- Pivot for a cam plate that swings 4.8° in a switch pole.
- All distances are from the pole's centre plane, along the pivot's axis.
- Cam plate: from 22 to 27 mm, bore 11 mm.
- Guide plate, which carries the stud: from 28.5 to 38.5 mm, with a 9 mm hole.
- Moulded wall: starts at 38.5 mm, with a 6.2 mm hole on the axis, open to the outside. Guide and wall must be drawn together here.
- A moving crank fills the space up to 19 mm and passes right by the stud.
- Load: taken as the cam's full push of 423 N, across the axis.
- 12,000 a year. Greased, and out of reach once the pole is assembled.

Between the guide plate and the passing crank there are only 9.5 mm, and the stud has to carry the cam plate and keep it on within that. It has three steps. An 8 mm long shank of 9 p6 (9.015 to 9.024 mm) presses into the guide, whose designer is asked to ream the hole to 9 H7 (9 to 9.015 mm). Both sizes are to hold after zinc plating, which alone adds 0.01 mm or more to the shank. A tighter press, 0.06 mm over the hole, would make the hollow shank yield and close the M6 thread inside it by about 0.05 mm, where a 6H thread on a 6g screw may have only 0.026 mm to spare, so the screw could bind. At 0.024 mm, the most that p6 in H7 gives, the thread closes by about 0.015 mm. That light press is enough, as the screw holds the stud in the end. A journal of 10.9 mm carries the plate with 0.1 mm of play. A 14 mm head, only 1.5 mm thick, retains it and stays 1.2 mm clear of the crank.

The journal is 6.8 mm long for a 5 mm plate, so the plate swings freely after the guide is tightened. Its pressure is 423 / (10.9 × 5) = 8 N/mm², low enough for unhardened steel.

An M6 thread runs through the stud, for a screw from outside the wall. The shank ends 2 mm inside the guide, so the screw draws the guide against the wall before the stud can touch it.

At 12,000 a year, free-cutting steel suits a small turned and tapped part. It is zinc plated.

The part in CadQuery (millimetres):

```python
"""Cam stud.

z = 0 is the shank's outer end, 36.5 mm from the pole's centre plane; z runs along the pivot's axis toward that plane.
"""

import cadquery as cq

PRESS = 0.02  # middle of p6, after zinc plating; the guide's hole is to be 9 H7
EDGE = 0.5
CAM_STUD = [(9 + PRESS, 8), (10.9, 6.8), (14, 1.5)]


def profile(steps, edges=(EDGE, EDGE)):
    """The outside of a stepped shaft as (radius, z), with a chamfer at each end."""
    points, z = [], 0
    for d, length in steps:
        points += [(d / 2, z), (d / 2, z + length)]
        z += length
    (first, _), (last, _), (a, b) = points[0], points[-1], edges
    return [(first - a, 0), (first, a), *points[1:-1], (last, z - b), (last - b, z)]


steps = CAM_STUD
bore = 6

points = profile(steps)

result = (
    cq.Workplane("XZ")
    .polyline([(bore / 2, points[0][1]), *points, (bore / 2, points[-1][1])])
    .close()
    .revolve(360, (0, 0, 0), (0, 1, 0))
)
```
